- Needed: a shaft that locks three stacked building pieces at one angle in a desk lamp's foot, and that a child can push in and out.
- Datum: middle of the stack, z along the shaft. The pieces are 7.8 mm thick, centred at z = -8, 0 and 8.
- Each has a cross-shaped hole 4.85 mm over the tips, with arms 1.85 mm wide. One arm is a 1.7 mm slit between springy jaws.
- The shaft may not stand out of the stack, whose outer faces are at z = -11.9 and 11.9.
- Load: 300 N·mm of torque and 45 N across the shaft enter at the middle piece and leave half to each side.
- It must also fit other cross holes of the same building system.
- Dry, indoor use. 10,000 a year.

The slit decides the web: 1.8 mm is 0.1 mm more than the jaws' gap, so they grip it, and still 0.05 mm less than the plain arms. Over the tips the shaft is 4.8 mm. A length of 23.8 mm ends flush with the stack.

Acetal slides easily on other plastics and is tough in torsion. Half the torque, 150 N·mm, twists each side. Taking the cross as two strips, 2 x 4.8 x 1.8³ / 3 = 18.7 mm⁴, the shear stress is 150 x 1.8 / 18.7 = 14 MPa, which acetal bears well. The force across the shaft adds about 22.5 / 14 = 2 MPa of shear, and it also bends the shaft. Each outer piece holds 22.5 N at most 8 mm from the middle, so the moment is up to 22.5 x 8 = 180 N·mm. The cross has a section modulus of about 7 mm³, which gives 180 / 7 = 26 MPa. Together with the torsion that is √(26² + 3 x 14²) = 36 MPa, and acetal yields at about 60 MPa, so the shaft holds.

The four inner corners are rounded by 0.3 mm, because a sharp corner there would raise that stress. Both ends are bevelled by about 0.6 mm to find the holes. The shaft is moulded lying down, parted along one pair of webs.

The model, in OpenSCAD:

```openscad
// Axle. Lies along z.

$fn = 96;

AXLE_D = 4.8;
AXLE_WEB = 1.8;
AXLE_L = 23.8;
FILLET = 0.3;
CHAMFER = 0.8 / sqrt(2);

// The section of a cross axle, with arms that run past the diameter.
module cross(diameter, web) {
    offset(r = -FILLET) offset(delta = FILLET) {
        square([diameter + 1, web], center = true);
        square([web, diameter + 1], center = true);
    }
}

// The round envelope, chamfered at both ends.
module outline(diameter, length) {
    r = diameter / 2;
    h = length / 2;
    rotate_extrude()
        polygon([
            [0, -h],
            [r - CHAMFER, -h],
            [r, -h + CHAMFER],
            [r, h - CHAMFER],
            [r - CHAMFER, h],
            [0, h]
        ]);
}

intersection() {
    linear_extrude(AXLE_L + 1, center = true)
        cross(AXLE_D, AXLE_WEB);
    outline(AXLE_D, AXLE_L);
}
```
